The rotor of a rotary tiller is a steel tube, driven at one end. This stub carries the other end in its bearing. Distances are along the axis from the bearing's inner side face, outward positive.

1. Rotor tube: 88.9 mm outside, 6 mm wall, ending at −65 mm. The joint is permanent.
2. Bearing: self-aligning 1310, 50 × 110 × 27 mm, from 0 to 27. Its inner ring must be held tight endwise.
3. Two 60 × 80 × 8 mm lip seals run on the stub from −19 to −3 mm. They are slid on from outside, already in their hub.
4. The hub has a 92 mm bore from −77 to −25 mm, which passes over the tube's end, and a 63 mm bore from −25 to −19 mm.
5. Beyond the bearing a cap leaves 20 mm of room.
6. Load: 7.7 kN radial, turning at 211 rpm, with no drive torque.
7. Soil and water reach the seals' outer side. 400 a year.

Bearing, seals and tube set the diameters, and strength follows easily. At the inner end of the 60 mm part, 62 mm from mid-bearing, the load gives 7,700 × 62 / 21,200 = 23 MPa. So the steel is chosen for welding: S355, turned from bar.

A 76.7 mm plug enters the tube's 76.9 mm bore by 50 mm, which lines the stub up before welding. It stands 8 mm out of the tube, giving the weld a corner to fill, then tapers to the 60 mm seal land. The weld must not stand above the tube's outside, which the hub clears by only 1.55 mm.

The seal land and the bearing seat are ground. The seat is 50.02 mm, for a tight fit under a turning ring. Before the shoulder the land tapers to 57 mm, so the seal lips ride up without being cut.

The stub ends 0.5 mm short of the bearing's outer face. A washer on an M12 bolt, in a tapped hole in the end, therefore presses on the inner ring and not on the stub.

The part in FreeCAD (millimetres):

```python
"""Idle stub. z runs outward; the bearing's inner side face is at z = -5."""

import FreeCAD as App
import Part
from FreeCAD import Vector


def shaft(bearing):
    """Radius of the seat under a bearing: m5, 0.02 tight."""
    return bearing[0] / 2 + 0.01


PITCHES = {6: 1, 8: 1.25, 10: 1.5, 12: 1.75, 16: 2, 20: 2.5, 13.7: 1.411, 21.3: 1.814}
HALF = 915
TUBE_D, TUBE_WALL, TUBE_END = 88.9, 6, 845
B1310 = (50, 110, 27)
ROTOR_SEAL = (60, 80, 8)
END_TAP = 21
HUB_FACE = 22
HUB_SEAT = HUB_FACE - B1310[2]
PLUG_R, PLUG_Z = TUBE_D / 2 - TUBE_WALL - 0.1, (TUBE_END - HALF - 50, TUBE_END - HALF + 8)
STUB_OUT = [
    (PLUG_R - 2, PLUG_Z[0]),
    (PLUG_R, PLUG_Z[0] + 2),
    (PLUG_R, PLUG_Z[1]),
    (ROTOR_SEAL[0] / 2, PLUG_Z[1] + 8),
    (ROTOR_SEAL[0] / 2, HUB_SEAT - 4),
    (ROTOR_SEAL[0] / 2 - 1.5, HUB_SEAT),
    (shaft(B1310), HUB_SEAT),
]
IDLE_END = HUB_FACE - 0.5
IDLE_STUB_OUT = STUB_OUT + [(shaft(B1310), IDLE_END - 1), (shaft(B1310) - 1, IDLE_END)]


def lathe(outside):
    profile = [(0, outside[0][1]), *outside, (0, outside[-1][1]), (0, outside[0][1])]
    wire = Part.makePolygon([Vector(r, 0, z) for r, z in profile])
    return Part.Face(wire).revolve(Vector(0, 0, 0), Vector(0, 0, 1), 360)


def tap(d, deep):
    """Blind tapped holes; the drill goes two pitches further."""
    core, end = (d - PITCHES[d]) / 2, deep + 2 * PITCHES[d]
    return lathe([(0.01, -end - 0.6 * core), (core, -end), (core, -deep), (d / 2, -deep), (d / 2, 0)])


result = lathe(IDLE_STUB_OUT).cut(tap(12, END_TAP).translated(Vector(0, 0, IDLE_END)))
Part.show(result)
```
